We need the plate that closes the battery end of a spraying drone's frame, once on top and once underneath, 40 mm apart; 800 a year. Datum: centre line x = 0, machine's middle y = 0, in mm.

Screws to meet:
- rails, M5: x ±160, y 134, 164, 194
- corner blocks, M5: (±160, 234.4), (±138.8, 244)
- legs, M8: (±137.7, 264)
- cross tubes, M4: x ±32 and ±96, y 127 and 277

A 238 x 85 pack slides through at y 182.5. At each end an 18 deep guide with 2 mm walls and 0.5 play wraps it; its legs spread by 1° of draft, to 90.7 over their tips. The guides are held by M3 at (±130.5, 182.5 ±28), the pack's catch by M3 at (-136, 182.5 ±9). A 60 x 22 socket body passes at y 243, with M3 at x ±54. A radar needs M3 at (±34, 262) and a cable hole between.

The tank ends at y 115. Each corner pulls in the plate's plane with 3.2 kN. Wet with pesticide.

The plate is flat, full of openings and loaded in its own plane, so I cut it by laser from 3 mm 6061-T6 and anodise it. All features go straight through, so one drawing serves top and bottom.

At a corner, 3.2 kN bears on two M5 and one M8: 3 x (5 + 5 + 8) = 54 mm², or 59 MPa against about 240.

The outline starts at y 117, 2 mm off the tank, and follows the corner blocks, about 369 x 171 mm overall. The battery window is 88 mm wide along most of its length and 91.4 mm at the ends. That leaves 0.4 mm behind the guides' backs and 0.35 mm a side at the tips of their legs. Ends of 90.8 mm would leave 0.4 mm all round the backs, but only 0.05 mm a side at the tips, which is less than laser and mould can hold. Between the plates the tips also pass the 20 mm cross tube at y 127, by only 0.15 mm. That tube must be pushed toward the tank while its bolts are tightened; the play of M4 in the plates' 4.5 mm holes gives 0.25 mm more, so 0.4 mm in all. A 5 mm web parts it from the 61 x 23 mm socket window. Inside corners have a 3 mm radius.

The M3 holes are tapped after cutting; 3 mm gives six turns, enough for guides, catch, socket and radar, and saves loose nuts inside the frame.

The model, in build123d:

```python
"""Front plate, drawn toward +y. The names and values below count the machine's front toward -y, so the plate is fitted turned half round Z."""

import math
from build123d import *

def cos(degrees):
    return math.cos(math.radians(degrees))


BOTH = (-1, 1)
CLEAR = {3: 3.4, 4: 4.5, 5: 5.5, 6: 6.6, 8: 9}  # ISO 273 clearance holes
WHEELBASE = 1761
MOTOR_XY = WHEELBASE / 2 * cos(45)
ARM_Z, ARM_ANGLE, ARM_LENGTH = 450, 40, 570  # the length runs from the hinge's face to the rotor axis
CORNERS = {"front left": (-1, -1), "front right": (1, -1), "rear left": (-1, 1), "rear right": (1, 1)}
RAIL_BOLT_X, RAIL_BOLT_Y = 160, (134, 164, 194)
PLATE_T, PLATE_X, PLATE_END = 3, 174, 288
FRONT_START = 117
MEMBER_W = 20
END_Y = 277
MEMBER_BOLT_X = (-96, -32, 32, 96)
BLOCK_L = 32
BLOCK_NEAR = -21
BLOCK_FAR = 50
SPIGOT_SCREW = (-16, 0)
BLOCK_SCREW = (-26, 21)
LEG_BOLT = (-14, 37)
BASE_L = 18
BATTERY_Y = -182.5
BATTERY_W = 238
BATTERY_T = 85
GUIDE_WALL = 2
GUIDE_LEG = 18
GUIDE_PLAY = 0.5
GUIDE_SCREW = (11, 28)
BAY_PLAY, GUIDE_ROOM = 1.5, 0.4
GUIDE_SPREAD = 0.3  # more room on each side, as the guides' legs spread by their draft
CATCH_SCREW = (136, 9)
PLUG_Y = -243
PLUG_T = 22
PLUG_WINDOW = 60
PLUG_SCREW_X = 54
RADAR_SCREW = 34
RADAR_LEAD_Y = -262
RADAR_HOLE = 7


def at(place, x=0, y=0, z=0):
    return (place * Pos(x, y, z)).position


def both_sides(half):
    return [*half, *((-x, y) for x, y in half[::-1])]


TIPS = [Location((sx * MOTOR_XY, sy * MOTOR_XY, ARM_Z), (0, 0, sy * (90 - sx * (90 - ARM_ANGLE)))) for sx, sy in CORNERS.values()]
HANDS = [-sx * sy for sx, sy in CORNERS.values()]  # the side of its arm on which each pivot lies
BLOCKS = [tip * Pos(-ARM_LENGTH - BASE_L, 0, 0) * Rot(90 + 90 * hand, 0, 0) for tip, hand in zip(TIPS, HANDS)]


def on_block(x, y):
    """Where a point of the rear right corner block lies in plan."""
    point = at(BLOCKS[3], x, y)
    return point.X, point.Y


def bore(d, places, depth=None):
    """Holes along Z of each place: right through, or that deep on each side of it."""
    with Locations(*places):
        Cylinder(d / 2, 2 * (depth or 500), mode=Mode.SUBTRACT)


def pairs(*points):
    return [(s * x, y) for x, y in points for s in BOTH]


def frame_plate(start, windows, holes):
    """A plate of the frame's end that lies toward +y."""
    corner = [on_block(-BLOCK_L / 2, BLOCK_NEAR), on_block(0, BLOCK_NEAR), on_block(0, BLOCK_FAR + 4)]
    with BuildPart() as plate:
        with BuildSketch() as outline:
            Polygon(*both_sides([(PLATE_X, start), (PLATE_X, corner[0][1]), *corner[1:], (corner[2][0] - 12, PLATE_END)]), align=None)
            fillet(outline.vertices(), PLATE_T)
            for x, y, width, length in windows:
                with Locations((x, y)):
                    RectangleRounded(width, length, PLATE_T, mode=Mode.SUBTRACT)
        extrude(amount=PLATE_T)
        bore(CLEAR[5], pairs(*((RAIL_BOLT_X, y) for y in RAIL_BOLT_Y), on_block(*SPIGOT_SCREW), on_block(*BLOCK_SCREW)))
        bore(CLEAR[8], pairs(on_block(*LEG_BOLT)))
        bore(CLEAR[4], [(x, y) for x in MEMBER_BOLT_X for y in (start + MEMBER_W / 2, END_Y)])
        for d, points in holes:
            bore(d, points)
    return plate.part


GUIDE_X = BATTERY_W / 2 + GUIDE_PLAY
FRONT_TAPS = [*pairs(*((GUIDE_X + GUIDE_SCREW[0], s * GUIDE_SCREW[1] - BATTERY_Y) for s in BOTH), (PLUG_SCREW_X, -PLUG_Y), (RADAR_SCREW, -RADAR_LEAD_Y)),
              *((-CATCH_SCREW[0], s * CATCH_SCREW[1] - BATTERY_Y) for s in BOTH)]

wall = GUIDE_WALL + GUIDE_ROOM
ends = [(s * (GUIDE_X + wall - GUIDE_LEG / 2 - PLATE_T), -BATTERY_Y, GUIDE_LEG + 2 * PLATE_T, BATTERY_T + 2 * (GUIDE_PLAY + wall + GUIDE_SPREAD)) for s in BOTH]
windows = [(0, -BATTERY_Y, BATTERY_W, BATTERY_T + 2 * BAY_PLAY), *ends, (0, -PLUG_Y, PLUG_WINDOW + 1, PLUG_T + 1)]

result = frame_plate(FRONT_START, windows, [(3, FRONT_TAPS), (RADAR_HOLE, [(0, -RADAR_LEAD_Y)])])
```
